Four of these carry a live aluminium heat sink in front of an earthed steel back plate.
- The sink's base is 6 thick with a 4.5 hole on the post's axis. The back plate is 2 thick, also with a 4.5 hole.
- Cooling pins, 30 long, point from the base toward the back plate. They must stay at least 5.5 from it.
- No pin stands with its axis within 13 of the post's; the pins are 7 thick.
- Up to 280 V lies between sink and plate. Creepage at least 6.3.
- The loaded sink weighs 2.5 kg and hangs on a vertical wall, shared by four posts.
- The sink stays below 140 °C. The material must be flame-retardant.
- Each end is fastened from outside, through its hole.
- Eight per unit, so 9,600 a year.

Pins of 30 and a gap of 5.5 call for at least 35.5; I make the post 38 long, which leaves 8 mm under the pins. At 9,600 a year it is moulded, in glass-filled flame-retardant PA6, which keeps its stiffness near a hot sink.

The core is a 10 mm round with a cross of ribs, 15 long and 2.4 thick. That stays inside the 9.5 mm left free by the pins. A quarter of the sink's weight, 6 N at 38 mm, stresses even the plain round by only 2 to 3 MPa.

Tapping screws enter from both ends, so there are no metal inserts. Each has a 3.5 pilot, 17 deep, and 4 mm of solid plastic stays between the two pilots as insulation. On the outside the creepage path is the full length.

A foot 18 square and 2.5 thick steadies the post on the back plate. The sides taper toward the sink so that the part leaves the mould.

The model, in CadQuery:

```python
"""Sink post."""

import cadquery as cq

POST_H = 38
POST_D = 10
POST_FOOT = 18
POST_FOOT_T, POST_RIB_L, POST_RIB_T, POST_PILOT = 2.5, 15, 2.4, 3.5
MOULD_R = 0.8  # inside corners of the mouldings

foot = cq.Sketch().rect(POST_FOOT, POST_FOOT).vertices().fillet(2)
post = cq.Workplane("XY").placeSketch(foot).extrude(POST_FOOT_T, taper=1)
post = post.union(cq.Workplane("XY").circle(POST_D / 2).extrude(POST_H, taper=0.7))
for length, width in ((POST_RIB_L, POST_RIB_T), (POST_RIB_T, POST_RIB_L)):
    post = post.union(cq.Workplane("XY").rect(length, width).extrude(POST_H, taper=0.7))

# The outline of the post on the foot, and the upright corners between barrel and ribs
reach = POST_RIB_L / 2 + 0.5
on_foot = cq.selectors.BoxSelector(
    (-reach, -reach, POST_FOOT_T - 0.1), (reach, reach, POST_FOOT_T + 0.1)
)
upright = cq.selectors.BoxSelector(
    (-POST_D / 2, -POST_D / 2, POST_FOOT_T + 1), (POST_D / 2, POST_D / 2, POST_H - 1)
)
post = post.edges(on_foot + upright).fillet(MOULD_R)

# A pilot for a tapping screw from each end; the web between them insulates
pilot = cq.Workplane("XY").circle(POST_PILOT / 2).extrude(POST_H / 2 - 2, taper=0.5)
post = post.cut(pilot)
post = post.cut(pilot.rotate((0, 0, 0), (1, 0, 0), 180).translate((0, 0, POST_H)))

result = post
```
